- Carries the lift-off pan of a bench scale and passes its load to one load cell. Datum: plan centre, seen from below.
- Pan: inside 297.6 x 397.6 mm, located sideways by this frame, resting on nine 20 mm pads at x = 0, ±128 and y = 0, ±178.
- Cell seat: a 48 x 46 mm plate under the frame at (0, 59.5). Four 13.4 mm screw heads on 25 x 19 mm are driven from above.
- Two channels, 26 mm wide and 390 mm long, are welded below at x = ±37, between the end walls.
- Four overload stops at (±124, ±150): screws with 10 mm heads that must land on the frame, about 240 N each. With the pan off, a 5 mm hexagon key (5.8 mm across corners) must reach them from above.
- Worst load: 441 N on any one pad.
- Hosed with the pan off. 2,000 a year.

The pan needs locating without jamming, so the frame is 296 x 396 mm, 0.8 mm smaller on each side. Its 22 mm rims hang down: they guide the pan's skirt, stiffen the edge and close the ends of the channels.

It is 2.5 mm 304, laser-cut and folded, then welded to the channels. The stop holes need care. At 7 mm they pass the key yet catch the 10 mm screw head on a ring of about 28 mm², inside the head's rounded edge, so 240 N presses with only 9 MPa.

A 40 x 34 mm window opens the way to the cell screws. Two 54 x 320 mm windows outside the channels, and two of 36 x 70 mm between them, let water through and save weight. All of them leave solid floor under the nine pads.

CAD program (FreeCAD, mm):

```python
"""Upper frame."""

import math

import FreeCAD as App
import Part
from FreeCAD import Vector

THICK = 2.5
SEAM = 0.2  # gap of a folded corner before it is welded
UPPER_W, UPPER_D, RIM_H = 296, 396, 22
DRAIN_W = 54
DRAIN_X = 83
UPPER_DRAIN_L = 320
DRAIN_R = 5
MID_DRAIN = (36, 70)
MID_DRAIN_Y = 128
BOLT_ACCESS = (40, 34)
STOP_X = 124
STOP_Y = 150
STOP_ACCESS = 7  # over each stop: it passes the 5 mm key, and its rim lands on the 10 mm head
BOLT_Y = 59.5


def corners(x, y):
    return [(-x, -y), (x, -y), (-x, y), (x, y)]


DRAINS = [(-DRAIN_X, 0), (DRAIN_X, 0)]
UPPER_HOLES = [(STOP_ACCESS, corners(STOP_X, STOP_Y))]
UPPER_WINDOWS = [((DRAIN_W, UPPER_DRAIN_L), DRAINS), (MID_DRAIN, [(0, -MID_DRAIN_Y), (0, MID_DRAIN_Y)]), (BOLT_ACCESS, [(0, BOLT_Y)])]


def bent(width, height, t):
    """Section of a strip that is bent up at both ends, width and height measured outside."""
    x = width / 2
    bend = x - 2 * t  # centre of the bend, at height 2 * t
    k = math.sqrt(0.5)

    def line(a, b):
        return Part.LineSegment(Vector(a[0], 0, a[1]), Vector(b[0], 0, b[1])).toShape()

    def arc(side, r):
        return Part.Arc(
            Vector(side * (bend + r), 0, 2 * t),
            Vector(side * (bend + r * k), 0, 2 * t - r * k),
            Vector(side * bend, 0, 2 * t - r),
        ).toShape()

    edges = [
        line((-x, height), (-x, 2 * t)),
        arc(-1, 2 * t),
        line((-bend, 0), (bend, 0)),
        arc(1, 2 * t),
        line((x, 2 * t), (x, height)),
        line((x, height), (x - t, height)),
        line((x - t, height), (x - t, 2 * t)),
        arc(1, t),
        line((bend, t), (-bend, t)),
        arc(-1, t),
        line((-x + t, 2 * t), (-x + t, height)),
        line((-x + t, height), (-x, height)),
    ]
    return Part.Face(Part.Wire(edges))


def strip(section, length):
    """A section extruded along y, centred on the origin."""
    return section.extrude(Vector(0, length, 0)).translated(Vector(0, -length / 2, 0))


def box(length, width, height, x, y, z=0):
    """A box centred on x and y that stands on z."""
    return Part.makeBox(length, width, height, Vector(x - length / 2, y - width / 2, z))


def folded_box(width, depth, height, t):
    """A floor with four walls folded up. The side walls lap the end walls."""
    ends = strip(bent(depth, height, t), width - 2 * (t + SEAM)).rotated(Vector(0, 0, 0), Vector(0, 0, 1), 90)
    reliefs = [box(4 * t, 1000, 2 * t, x, 0) for x in (-width / 2, width / 2)]
    sides = strip(bent(width, 3 * t, t), depth - 4 * t)
    # the side walls, above their bends
    walls = [box(t, depth, height - 2 * t, x, 0, 2 * t) for x in (-(width - t) / 2, (width - t) / 2)]
    return ends.cut(reliefs).multiFuse([sides] + walls).removeSplitter()


result = folded_box(UPPER_W, UPPER_D, RIM_H, THICK)

for size, places in UPPER_WINDOWS:
    for x, y in places:
        window = box(*size, THICK, x, y)
        upright = [e for e in window.Edges if abs(e.tangentAt(e.FirstParameter).z) > 0.9]
        result = result.cut(window.makeFillet(DRAIN_R, upright))

for d, places in UPPER_HOLES:
    for x, y in places:
        result = result.cut(Part.makeCylinder(d / 2, THICK, Vector(x, y, 0)))

Part.show(result)
```
